- Holds the ends of a sealing belt and a dust band in the head of an air cylinder, and closes the opening that they leave by; 20,000 a year.
- Heights are above the mounting face, lengths from the head's inner face.
- Window in the head: 20 long, 9.6 wide at the inner face, from 21.04 to 25.2 high, growing by 0.7° on every side outward.
- Belt: 6.8 wide, lying on a curved floor. A groove 2.4 wide runs along its top, with its bottom at 23 and 1 mm of belt beneath. The fins beside the groove are 3.6 across outside and reach up to 23.8; the shoulders below them are 4.5 across at 22.8, and the belt's thin edges lie at 21.24.
- Band: 9 wide, underside at 24.75, already in place when this part goes in from outside.
- Three M2.5 screws press on the band from above, two at 4.5 and 2.6 to either side of the middle, and one at 15 on the middle, with about 200 N each.
- 5 to 60 °C.

One set of screws has to grip two strips, so the part is a saddle between them. The screws press the band onto its flat top, and its two feet land on the window's floor. That sets how far the rib below goes: 0.25 mm into the 1 mm of belt, a quarter, as long as the saddle stays straight between its feet.

The feet carry up to 600 N on 2 x 0.45 x 20 = 18 mm², or 33 MPa on average. The screws' force is centred at 8, 2 mm inward of the feet's middle, so the inner end bears 33 x (1 + 6 x 2 / 20) = 53 MPa. Steel carries that and, unlike glass-filled PBT, doesn't creep at 60 °C. Moulding forms the narrow rib and feet directly. Both follow the window's slope, so the bite is even along the belt.

The saddle is 17-4PH steel, metal injection moulded, because in glass-filled PBT it would be too weak across the belt. Over the fins it is only 24.75 - 23.8 = 0.95 mm thick. Each foot pushes up with 300 N, 3.68 mm from the rib's flank, and a screw pushes down with 200 N, 2.2 mm from it: 300 x 3.68 - 200 x 2.2 = 660 N mm. Over the 20 mm of length that makes 660 / (20 x 0.95² / 6) = 220 MPa, while this plastic breaks at about 200 MPa in bending, and at less when warm. The saddle would also bow by about 0.2 mm. The belt takes a share of the load, but only by being squeezed further, and it relaxes. The steel yields above 600 MPa and bows a twentieth as much, about 0.01 mm, so the bite stays at a quarter.

The body is 9.3 mm wide. Its nose slopes over the first 2.5 mm, above and below, so that it slips under the band and rides up onto the belt. A plate of 11 x 6.6 x 1 mm covers the window outside.

The model, in CadQuery:

```python
"""Belt clamp, metal injection moulded in 17-4PH steel. A saddle between band and belt. The set screws press the band on it and its feet on the head; its rib then squeezes the belt by a quarter."""

from math import radians, sqrt, tan
import cadquery as cq

BORE = 16
AXIS_Z = 14  # the bore's axis above the base
HEAD_L = 20
HEAD_EDGE_R = 0.5
WINDOW_DRAFT = 0.7
RECESS_Z = 24.2
SLOT_W, STEP_W, STEP_Z, MOUTH_Z = 3.4, 4.6, 22.8, 22.2
SLOT_LEAD = (0.2, 0.3)  # leads the belt's fins into the hollow under the saddle: across, and high
BELT_W, BELT_FLOOR_Z, BELT_TOP_Z, BELT_GROOVE_W = 6.8, 23, 23.8, 2.4
BACKING_T = 0.55
BAND_Z = RECESS_Z + BACKING_T
CLAMP_FACE_W, CLAMP_FACE_Z, CLAMP_FACE_T = 11, (20.4, 27), 1
CLAMP_PANEL, CLAMP_PANEL_DEPTH = (8.6, 3.8), 0.2  # sunk field in its face
CLAMP_NOSE_L, CLAMP_NOSE_TOP, CLAMP_NOSE_RIB = 2.5, 0.4, 0.6  # the nose slips under the band and rides up on the belt
CLAMP_W, CLAMP_RIB_W, CLAMP_FOOT_Y, CLAMP_BITE = 9.3, 0.8, (3.85, 4.3), 0.25


def bore_z(y, d=BORE):
    """Height of a circle about the bore's axis, y off the middle."""
    return AXIS_Z + sqrt(d * d / 4 - y * y)


def both_sides(half):
    return half + [(-y, *rest) for y, *rest in reversed(half) if y]


LIP_Z = bore_z(BELT_W / 2)
BELT_SEAT = [(SLOT_W / 2, STEP_Z + SLOT_LEAD[1]), (SLOT_W / 2 + SLOT_LEAD[0], STEP_Z), (STEP_W / 2, STEP_Z), (STEP_W / 2, MOUTH_Z), (BELT_W / 2, LIP_Z)]
WINDOW_FLOOR = LIP_Z - 0.2


def clamp_section(x):
    """The saddle's outline at x."""
    fall = x * tan(radians(WINDOW_DRAFT))  # rib and feet follow the window's draft
    floor = WINDOW_FLOOR - fall
    return both_sides([(CLAMP_RIB_W / 2, BELT_FLOOR_Z - CLAMP_BITE - fall), (CLAMP_RIB_W / 2, BELT_TOP_Z), (SLOT_W / 2, BELT_TOP_Z), *BELT_SEAT,
                       *((y, floor) for y in CLAMP_FOOT_Y), (CLAMP_W / 2, floor + HEAD_EDGE_R), (CLAMP_W / 2, BAND_Z)])


clamp = (
    cq.Workplane("YZ")
    .polyline(clamp_section(0)).close()
    .workplane(offset=HEAD_L)
    .polyline(clamp_section(HEAD_L)).close()
    .loft(ruled=True)
)

nose_top = (
    cq.Workplane("XZ")
    .polyline([(0, BAND_Z - CLAMP_NOSE_TOP), (CLAMP_NOSE_L, BAND_Z), (0, BAND_Z)]).close()
    .extrude(CLAMP_W, both=True)
)
rib = BELT_FLOOR_Z - CLAMP_BITE
nose_rib = (
    cq.Workplane("XZ")
    .polyline([(0, rib + CLAMP_NOSE_RIB), (0, rib - CLAMP_NOSE_RIB), (2 * CLAMP_NOSE_L, rib - CLAMP_NOSE_RIB)]).close()
    .extrude(BELT_GROOVE_W / 2, both=True)
)
clamp = clamp.cut(nose_top).cut(nose_rib)

face_mid_z = sum(CLAMP_FACE_Z) / 2
face = (
    cq.Workplane("YZ", origin=(HEAD_L, 0, face_mid_z))
    .rect(CLAMP_FACE_W, CLAMP_FACE_Z[1] - CLAMP_FACE_Z[0])
    .extrude(CLAMP_FACE_T)
    .edges("|X").fillet(HEAD_EDGE_R)
)
panel = (
    cq.Workplane("YZ", origin=(HEAD_L + CLAMP_FACE_T, 0, face_mid_z))
    .rect(*CLAMP_PANEL)
    .extrude(-CLAMP_PANEL_DEPTH)
    .edges("|X").fillet(HEAD_EDGE_R)
)

result = clamp.union(face).cut(panel)
```
